- Ends a landing leg of a 27 kg delivery drone, and spreads its load on grass or gravel.
- Datum: the ground; x in the direction in which the leg leans.
- The leg is a 9.5 mm aluminium bar, leaning 9.6° from upright. Its end is 33 mm above the ground.
- A rubber pad 30 mm long, 14 mm wide and 3 mm thick goes underneath, centred under the leg's axis.
- Worst case: the whole weight, 262 N, on one foot, straight down or sideways across the pad's length.
- Outdoors, from frost to summer sun; stones and mud.
- 400 a year.

A sideways landing bends the foot below the end of the leg, so that is the section to size. PA12 printed from powder is tough, needs no mould and makes the leaning socket at no extra work.

The foot is a stirrup, 14 mm thick like the pad and 47 mm high. It widens from 14 mm at the top to 41 mm at the sole, with an opening between two limbs of 7 to 8 mm. At the top of the opening, 262 N x 29 mm = 7.6 N m across both limbs gives about 15 MPa, a third of what the nylon holds.

The leg sits about 18 mm deep in a 9.8 mm socket, with room for adhesive. The socket's sides are only 2.1 mm thick. They are the first place to look at in a drop test.

CAD program (FreeCAD, mm):

```python
"""Foot. A stirrup on the leg's end. z = 0 is the axis of the rail, the frame tube that carries the leg, 230 above the ground."""

import math
import FreeCAD as App
import Part
from FreeCAD import Vector

RAIL_Z = 230
LEG_LEAN = 9.6
LEG_OFFSET = 4
LEG_D = 9.525
LEG_TOP = 17
LEG_L = 183
FOOT_TOP = 180
FOOT_T = 14
SOLE_T = 3


def outline(corners):
    """A polygon; a third number rounds that corner."""
    points = [Vector(c[0], 0, c[1]) for c in corners]
    arcs, ends = [], []
    for i, corner in enumerate(corners):
        p = points[i]
        if len(corner) > 2:
            r = corner[2]
            a = (points[i - 1] - p).normalize()
            b = (points[(i + 1) % len(points)] - p).normalize()
            half = a.getAngle(b) / 2
            start = p + a * (r / math.tan(half))
            end = p + b * (r / math.tan(half))
            middle = p + (a + b).normalize() * (r / math.sin(half) - r)
            arcs.append(Part.Arc(start, middle, end).toShape())
            ends.append((start, end))
        else:
            arcs.append(None)
            ends.append((p, p))
    edges = []
    for i, arc in enumerate(arcs):
        if arc:
            edges.append(arc)
        edges.append(Part.LineSegment(ends[i][1], ends[(i + 1) % len(ends)][0]).toShape())
    return Part.Face(Part.Wire(edges))


def leg_point(depth, aside=0):
    """(x, z) on a leg's axis, so far below the rail's, or beside it."""
    return LEG_OFFSET + depth * math.tan(math.radians(LEG_LEAN)) + aside, -depth


LEG_PLACE = App.Placement(Vector(leg_point(LEG_TOP)[0], 0, -LEG_TOP), App.Rotation(Vector(0, 1, 0), 180 - LEG_LEAN))
SOLE_DEPTH = RAIL_Z - SOLE_T

profile = outline([leg_point(FOOT_TOP, -7), (*leg_point(SOLE_DEPTH, -20), 4), (*leg_point(SOLE_DEPTH, 21), 4), leg_point(FOOT_TOP, 7)])
window = outline([(*leg_point(FOOT_TOP + 21, -5), 2), (*leg_point(SOLE_DEPTH - 7, -11), 2), (*leg_point(SOLE_DEPTH - 7, 12), 2), (*leg_point(FOOT_TOP + 21, 5), 2)])

foot, opening = (
    face.translated(Vector(0, -FOOT_T / 2, 0)).extrude(Vector(0, FOOT_T, 0))
    for face in (profile, window)
)
foot = foot.cut(opening)

bore = Part.makeCylinder((LEG_D + 0.25) / 2, LEG_L)
bore.Placement = LEG_PLACE
foot = foot.cut(bore)

result = foot
Part.show(result)
```
